- Joins a handlebar to the sprung steering pivot at the back of a floor robot, for driving it by hand.
- Datum: the upright pivot axis, at the bar's height.
- Pivot arm: a flat face 72 wide and 50 high, 48 mm behind the axis, with four M6 threads 48 apart across and 34 in height.
- Handlebar: steel tube, 22 mm across, 2 mm in the wall and 642 long, level and crosswise, 120 mm behind the axis; hands hold it 266 mm out from the middle.
- The arm works in a slot 60 mm high in the console, 260 wide, whose mouth is 80 mm behind the axis. It turns 15° each way.
- Load: 300 N down on one grip.
- Wet hands, knocks against racking.
- 400 a year.

A single post in the middle would twist when someone leans on one grip. Two arms set apart turn that twist into a push and a pull, so the stem is a U, 120 mm wide outside, folded from 4 mm S235. It is laser cut and tumbled, and powder coated once the bar is welded in.

Its base bolts to the pivot's face by four 6.6 mm holes. Each arm has a 22.3 mm hole for the bar, so the bar passes through both and locates itself for welding. The arms are 50 mm high, which leaves 5 mm above and below in the console's slot, and their ends are rounded for the hands.

On one grip, 300 N × 0.266 m = 80 N m. Arms 116 mm apart take 690 N each from that, and 150 N from the load itself. At 68 mm from the base that bends one arm with 57 N m, or 34 MPa in a section of 4 × 50 mm.

The base is weaker, for the arms twist it. All 57 N m would shear its strip of 4 × 50 mm with 3 × 57 000 / (50 × 4²) = 214 MPa, and S235 yields in shear at 136. The bar prevents that, since it is welded into both arms. The 690 N tilt these opposite ways with 47 N m each, and against that the bar is 4.5 times as stiff as the 22 mm of base between arm and pivot face. So the base gets 47 / 5.5 + 150 N × 0.068 m = 19 N m, or about 70 MPa. Both welds must therefore run all round the bar: without them the base would yield.

CAD program (CadQuery, mm):

```python
"""Handle stem. The pivot's axis stands at x = 0, y = 1000, the bar's height is z = 1104, and +y points back."""

import cadquery as cq

BAR_Y = 1120
BAR_Z = 1104
BAR_D = 22
STEM_Y = 1048
STEM_HALF = 60
STEM_T = 4
CLEAR = {3: 3.4, 4: 4.5, 5: 5.5, 6: 6.6, 8: 9}  # ISO 273 medium

# block with a round back end and the outside bends
stem = (
    cq.Workplane("YZ", origin=(-STEM_HALF, 0, BAR_Z))
    .moveTo(STEM_Y, -25)
    .lineTo(BAR_Y, -25)
    .threePointArc((BAR_Y + 25, 0), (BAR_Y, 25))
    .lineTo(STEM_Y, 25)
    .close()
    .extrude(2 * STEM_HALF)
    .edges("|Z")
    .fillet(2 * STEM_T)
)

# space between the two arms, with the inside bends
inside = (
    cq.Workplane("XY", origin=(0, STEM_Y + STEM_T, BAR_Z))
    .box(2 * (STEM_HALF - STEM_T), 100, 60, centered=(True, False, True))
    .edges("|Z and <Y")
    .fillet(STEM_T)
)

bar = (
    cq.Workplane("YZ", origin=(0, BAR_Y, BAR_Z))
    .circle((BAR_D + 0.3) / 2)
    .extrude(STEM_HALF + 1, both=True)
)

stem_screws = (
    cq.Workplane("XZ", origin=(0, STEM_Y + STEM_T + 1, BAR_Z))
    .rarray(48, 34, 2, 2)
    .circle(CLEAR[6] / 2)
    .extrude(STEM_T + 2)
)

result = stem.cut(inside).cut(bar).cut(stem_screws)
```
